An electronics board that reads a robot's five motor sensors rides on the turning column and needs a housing to IP65. The board is 104 × 84 × 1.6 mm, with M3 screws on 96 × 76 mm. Six cables come in through one M25 × 1.5 gland at an end and must fan out to the board's sockets. The housing stands on a machined pad of 120 mm diameter with four M5 threads on 70 × 60 mm, and a flat lid with a foam gasket closes it from above by four M5 screws on 126 × 172 mm. It sees hosing, shocks from fast stops, and service in the field. 800 a year are planned.

To stay tight, the housing should have no seams below its lid, so I cast it in one piece. Sand casting in A356 suits 800 a year; a die would take too long to pay back. The sides have 2° of draft, the walls are about 5 mm thick and the floor 6 mm.

The box is 144 × 190 mm and 52 mm high. The board sits 36 mm off centre, away from the gland, which leaves about 80 mm for the cables to fan out. The gland screws into a thickened pad 44 mm wide, with a milled face.

Two of the four fixing screws lie under the board. Its posts are therefore 9 mm high, and a 5 mm screw head on a 1 mm sealing ring passes beneath. A sand-cast floor is too rough for the rings to seal on, and water that creeps in under the box would pass the screws. Each of the four holes therefore has a spot face on the floor, 12 mm in diameter and 1 mm deep; half that depth could miss a floor that is cast a little low. Under the rings 5 mm of floor remain, as much as the walls have. Posts with straight sides would tear the sand, so these have 2° of draft too, from 8 mm at the top to 8.6 mm at the floor. The lid's screws go into solid corner columns, blind, so no water can follow their threads. The rim is milled flat for the gasket, and the outside is powder-coated.

The part in build123d (millimetres):

```python
"""Resolver box."""

import math
from collections import namedtuple
from types import SimpleNamespace as Sizes
from build123d import *

DRAFT = 2  # degrees, on the sides, inside and out, and on the board's posts
PITCH = {3: 0.5, 4: 0.7, 5: 0.8, 6: 1, 8: 1.25, 10: 1.5, 12: 1.75, 16: 2, 20: 2.5, 24: 3}
CLEARANCE = {3: 3.4, 4: 4.5, 5: 5.5, 6: 6.6, 8: 9, 10: 11, 12: 13.5, 16: 17.5, 20: 22, 24: 26}
DRILL_POINT = 118
CUT = Mode.SUBTRACT
Holes = namedtuple("Holes", "at points d depth kind sink pitch drilled", defaults=("clear", None, None, None))
CENTRE = [(0, 0)]


def corners(length, width):
    return [(i * length / 2, j * width / 2) for i, j in ((1, 1), (-1, 1), (-1, -1), (1, -1))]


def plus_z(z, x=0, y=0):
    return Plane((x, y, z), (1, 0, 0), (0, 0, 1))


def plus_y(y, x=0, z=0):
    return Plane((x, y, z), (1, 0, 0), (0, 1, 0))


FINE_PITCH = 1.5
RDC = Sizes(x=-375, z=58, up=724, length=144, width=190, height=52, wall=5, floor=6, corner=10, pad=44, gasket=1.5, washer=(5.3, 10, 1), lid=3, lid_screws=(126, 172), fixing=(70, 60), board=(104, 84, 1.6), board_at=-36, board_screws=(96, 76), post=9, gland=25, gland_up=27)  # the resolver box
RDC_HOLES = {
    "fixing": Holes(plus_z(RDC.floor), corners(*RDC.fixing), CLEARANCE[5], RDC.floor, sink=(12, 1)),  # spot faces for the sealing rings
    "lid": Holes(plus_z(RDC.height), corners(*RDC.lid_screws), 5, 12, "tap"),
    "board": Holes(plus_z(RDC.floor + RDC.post, 0, RDC.board_at), corners(*RDC.board_screws), 3, 7, "tap"),
    "gland": Holes(plus_y(RDC.width / 2 + 2, 0, RDC.gland_up), CENTRE, RDC.gland, 12, "tap through", pitch=FINE_PITCH),
}


def outline(points, at=Plane.XY):
    """A face through corners (x, y) or (x, y, radius)."""
    face = Face(Wire.make_polygon([p[:2] for p in points]))
    for x, y, radius in (p for p in points if len(p) > 2):
        face = face.fillet_2d(radius, [face.vertices().sort_by_distance((x, y, 0))[0]])
    return at * (face if face.normal_at().Z > 0 else -face)


def rounded_rectangle(length, width, radius, at=Plane.XY):
    return outline([(*p, radius) for p in corners(length, width)], at)


def taper(length):
    return length * math.tan(math.radians(DRAFT))


def pitch_of(holes):
    return holes.pitch or PITCH[holes.d]


def drill_of(holes):
    """The drill for these holes, and how deep its full diameter goes."""
    if "tap" in holes.kind:
        return round(holes.d - pitch_of(holes) + 0.01, 1), holes.drilled or holes.depth + (3 * pitch_of(holes) if holes.kind == "tap" else 0)
    return (holes.d - 0.3, holes.depth + 2) if holes.kind == "ream" else (holes.d, holes.depth)


def drill_holes(*groups):
    tools = []
    for holes in groups:
        drill, deep = drill_of(holes)
        sink, sunk = holes.sink or (holes.d, 0)
        profile = [(0, 0), (sink / 2, 0), (sink / 2, -sunk), (holes.d / 2, -sunk), (holes.d / 2, -holes.depth)]
        if holes.kind in ("clear", "tap through"):
            profile += [(0, -holes.depth)]
        else:
            profile += [(drill / 2, -holes.depth), (drill / 2, -deep), (0, -deep - drill / 2 / math.tan(math.radians(DRILL_POINT / 2)))]
        tool = Solid.revolve(outline(list(dict.fromkeys(profile)), Plane.XZ), 360, Axis.Z)
        tools += [holes.at.location * Pos(*point) * tool for point in holes.points]
    add(tools, mode=CUT)


def resolver_box_outside(stock=0):
    r = RDC
    with BuildPart() as outside:
        extrude(rounded_rectangle(r.length, r.width, r.corner, plus_z(r.height + stock)), -r.height - 2 * stock, taper=DRAFT)
        sections = []
        for z in (-stock, r.height + stock):  # the gland's pad
            side, face = r.pad / 2 + taper(z), RDC_HOLES["gland"].at.origin.Y + (stock + taper(z) if stock else 0)
            sections.append(outline([(-side, 0), (side, 0), (side, face), (-side, face)], plus_z(z)))
        loft(sections, ruled=True)
    return outside.part


def resolver_box_room(stock=0):
    r = RDC
    inset = r.wall + taper(r.height)
    with BuildPart() as room:
        with BuildSketch(plus_z(r.floor)):
            Rectangle(r.length - 2 * inset, r.width - 2 * inset)
            with Locations(*corners(*r.lid_screws)):
                RectangleRounded(18, 18, 7, mode=CUT)
        extrude(amount=r.height, taper=-DRAFT)
        with Locations(*[(x, y + r.board_at, r.floor) for x, y in corners(*r.board_screws)]):  # the board's posts, 8 across at the top
            Cone(4 + taper(r.post), 4 - taper(stock), r.post + stock, align=(Align.CENTER, Align.CENTER, Align.MIN), mode=CUT)
    return room.part


with BuildPart() as box:
    add(resolver_box_outside())
    add(resolver_box_room(), mode=CUT)
    drill_holes(*RDC_HOLES.values())

result = box.part
```
